- Passes a coil spring's push to the tip of a small vacuum nozzle, and travels 2.5 mm with it.
- Spring: Ø4 outside, Ø3.4 inside, 0.9 to 1.5 N. It seats at z = 0, the datum; the tip lies toward -z.
- Runs on a steel spigot Ø2.02, which ends at z = +0.5 in a step Ø2.5 with a 0.15 root radius.
- The tip's rear face, Ø2.7 with a Ø2.1 opening, stands at z = -1.9. It is fitted after this part and shuts it in.
- The spring's end must stay centred.
- Tall components stand close by, so keep it slim toward the tip.
- Alcohol and ultrasonic washing, 10 to 40 °C.
- 5,000 a year.

With 1.5 N at most, strength decides nothing here. Acetal stands the washing and moulds cleanly at this size, and 5,000 a year justify a small tool.

The part fills the 2.4 mm between step and tip, so it needs no fastening. Its Ø2.1 bore slips over the Ø2.02 spigot. A 0.1 chamfer at the bore's rear makes room for the spigot's root radius, so the end comes within 0.01 of the step.

A pilot Ø3.2 × 0.5 enters the spring's Ø3.4 coil and centres it. The rim is Ø4.6; after its R0.2 rounding the flat seat still reaches Ø4.2, beyond the Ø4 spring.

From the rim a cone narrows to Ø2.8, close to the tip's own diameter, to keep clear of tall neighbours. It ends in a flat land 0.35 wide that bears on the tip. The mould parts at the largest diameter.

The part in build123d (millimetres):

```python
"""Collar. z = 0 is the spring's seat. It is shut in between the plunger's step and the tip."""

from build123d import *

COLLAR_D = 4.6
COLLAR_FRONT_D = 2.8
COLLAR_L = 1.9
COLLAR_RIM = 0.5
COLLAR_R = 0.2
COLLAR_BORE = 2.1  # slips over the spigot
PILOT_D = 3.2  # centres the spring's end coil
PILOT_L = 0.5
PILOT_CHAMFER = 0.1

bore_r = COLLAR_BORE / 2
with BuildPart() as collar:
    with BuildSketch(Plane.XZ) as section:
        Polygon((bore_r, PILOT_L), (bore_r, -COLLAR_L), (COLLAR_FRONT_D / 2, -COLLAR_L), (COLLAR_D / 2, -COLLAR_RIM),
                (COLLAR_D / 2, 0), (PILOT_D / 2, 0), (PILOT_D / 2, PILOT_L), align=None)
        fillet(section.vertices().group_by(Axis.X)[-1], COLLAR_R)
    revolve(axis=Axis.Z)
    chamfer(collar.faces().sort_by(Axis.Z)[-1].edges(), PILOT_CHAMFER)

result = collar.part
```
